A small motor rotor has to be balanced to G1 for 20,000 rpm, and its magnets mustn't be drilled. Give the balancer metal to remove at both ends of the magnets.

The shaft is 11.96 mm there. The magnets are 16.9 mm outside and 60 long. A thin tube of 16.96 bore covers them and runs on 2 mm over your part at each end; everything is bonded. From magnet to bearing there is 9.5 mm in front and 10 mm behind, which the shaft's own shoulders share. The rotor is pushed through an 18.2 mm stator bore. Two per spindle make 4,000 a year.

Brass suits this job: it is dense, so a small hole removes a useful mass, it drills cleanly, and it isn't magnetic, so it doesn't short the magnets' field at their ends.

The ring is 7 mm wide. The tube covers 2 mm of that, and 5 mm stays bare for the drill. Its 12 bore leaves 0.04 mm on the shaft for adhesive. Its 16.9 outside matches the magnets, so the tube slides over both and the rotor still passes the stator. The wall is 2.45 mm, which is as deep as the drill may go before it meets the shaft. It is turned from bar with 0.3 mm chamfers, and the same ring serves both ends.

The model, in build123d:

```python
"""Balance ring."""

from build123d import *

EDGE = 0.3  # broken edge
ROTOR_BORE = 12
ROTOR_D = 16.9
RING_W = 7  # 5 stay bare for the balancing drill


def section(*corners):
    """Half the section of a round piece, from its (diameter, z) corners."""
    return Face(Wire.make_polygon([(d / 2, 0, z) for d, z in corners]))


bore = ROTOR_BORE
outside = ROTOR_D
width = RING_W
edge = EDGE
z = 0

with BuildPart() as part:
    revolve(section((bore, z), (outside, z), (outside, z + width), (bore, z + width)), Axis.Z)
    if edge:
        chamfer(part.edges().filter_by(GeomType.CIRCLE), edge)

result = part.part
```
